- Keeps a 17 g motor pushed into the cradle of its gearbox, in a toy-sized car that gets dropped and bumped.
- Datum: the motor's rear face, on its axis. The motor is 20.1 mm round with two flats 15.1 mm apart, and its rear edges are rounded to a radius of 2.4 mm.
- A bearing boss, 6.4 mm across and 1.5 mm high, stands on the rear face with the shaft's end in it.
- The cradle has a hook on each flat side, 20 mm ahead of the datum: 3.4 mm wide, 2.4 mm long, 2 mm high, standing on faces 17.4 mm apart.
- On one flat side two solder tags stand 10.9 mm apart, with leads on them. Between them the brush holder stands 0.6 mm proud of the flat.
- Above the motor's round side there is only 1.6 mm to a plate.
- Goes on and off by hand, without tools.
- 40,000 a year.

A screwed clamp would need bosses and time; a stretchy U slips over two hooks by hand. TPU gives the stretch and survives being hooked on again. It is injection moulded round a core, with side cores for the windows.

The legs run along the flats, because the 1.6 mm above the round side is too tight for a strap and its hook. They are 9 mm wide, which leaves about 1 mm to each solder tag, and 1 mm thick.

To pull at all, the strap must be short. It is 0.4 mm short at the motor's rear and 0.4 mm at the hooks. Only half of that becomes stretch: at the rear the strap is 17.1 mm wide inside and the motor 15.1 mm, so the corners bend in first. From hook to mid-back the strap measures 27.1 mm, and the taut way round the motor about 27.5 mm, so it stretches by 0.4 mm, or 1.5%. With a modulus near 30 MPa that is at most 0.015 x 30 x 9 = 4 N in each leg, or 8 N on a motor that weighs 0.17 N. A hard drop on the car's tail can exceed that, and the motor then leaves its seat for a moment. The windows are 3.8 mm wide and take away much of the leg, so the last 8.5 mm is thickened to 1.5 mm. That leaves 5.2 x 1.5 = 7.8 mm2 beside the hook, close to the 9 mm2 of the plain leg.

A 6.6 mm hole in the back clears the bearing boss, so the strap presses on the end cap and not on the shaft. Beside this hole only 2 x 1.2 x 1 = 2.4 mm2 is left, the weakest place of the strap. At 30 MPa, a low strength for TPU, it tears at about 70 N. The pull is only 4 N, but a drop asks for more. In a fall of 1 m onto the tail the motor gains 0.017 x 9.8 x 1 = 0.17 J, or 170 N mm. The legs give 30 x 9 / 27 = 10 N/mm each, 20 N/mm together, and stop it with the root of 2 x 20 x 170, about 82 N, or 41 N in each leg. The strap holds that, but with less than twofold reserve.

The part in FreeCAD (millimetres):

```python
"""Motor strap: hooked on both flat sides of the cradle, it holds the motor in.
The datum, the motor's rear face, lies at y = 51; y points to the rear, and the legs lie at +z and -z."""

import FreeCAD as App
import Part
from FreeCAD import Vector

BOX_END = 26
CRADLE_HALF = 8.7
HOOK_Y, HOOK = 31, (3.4, 2.4, 2)
STRAP_W, STRAP_T, STRAP_START, STRAP_R, STRAP_TAPER = 9, 1, 27.5, 3.5, 0.25
STRAP_EYE = (8.5, 0.5)  # each end is thicker round its hook: length, extra thickness
STRAP_STRETCH = 0.4  # it is that much short at the motor and again at the hooks, and so pulls
END_PLAY = 0.1
MOTOR_CAN = 20
MOTOR_CAP = 5
MOTOR_TAIL_D = 6.4
MOTOR_END = BOX_END + MOTOR_CAN + MOTOR_CAP


def strap_side(grow):
    """The room inside the strap, grown by that much in side view, as wide as the strap."""
    back, mouth = MOTOR_END - STRAP_STRETCH + grow, CRADLE_HALF + END_PLAY + grow
    points = [(STRAP_START, -mouth), (back, STRAP_TAPER - mouth), (back, mouth - STRAP_TAPER), (STRAP_START, mouth)]
    side = Part.makePolygon([Vector(-STRAP_W / 2, y, z) for y, z in points + points[:1]])
    room = Part.Face(side).extrude(Vector(STRAP_W, 0, 0))
    corners = [e for e in room.Edges if abs(e.CenterOfMass.x) < 1e-4 and abs(e.CenterOfMass.y - back) < 1e-4]
    return room.makeFillet(STRAP_R + grow, corners)


outside, inside, eyes = strap_side(STRAP_T), strap_side(0), strap_side(STRAP_T + STRAP_EYE[1])
eyes = eyes.common(Part.makeBox(2 * STRAP_W, STRAP_START + STRAP_EYE[0], 4 * CRADLE_HALF,
                                Vector(-STRAP_W, 0, -2 * CRADLE_HALF)))
strap = outside.fuse(eyes).removeSplitter()
strap = strap.cut(inside)

hook_w = HOOK[0] + 0.4
strap = strap.cut(Part.makeBox(hook_w, HOOK[1], 4 * CRADLE_HALF,
                               Vector(-hook_w / 2, HOOK_Y + STRAP_STRETCH, -2 * CRADLE_HALF)))
strap = strap.cut(Part.makeCylinder(MOTOR_TAIL_D / 2 + 0.1, 4 * STRAP_T,
                                    Vector(0, MOTOR_END - 2 * STRAP_T, 0), Vector(0, 1, 0)))

result = strap.removeSplitter()
Part.show(result)
```
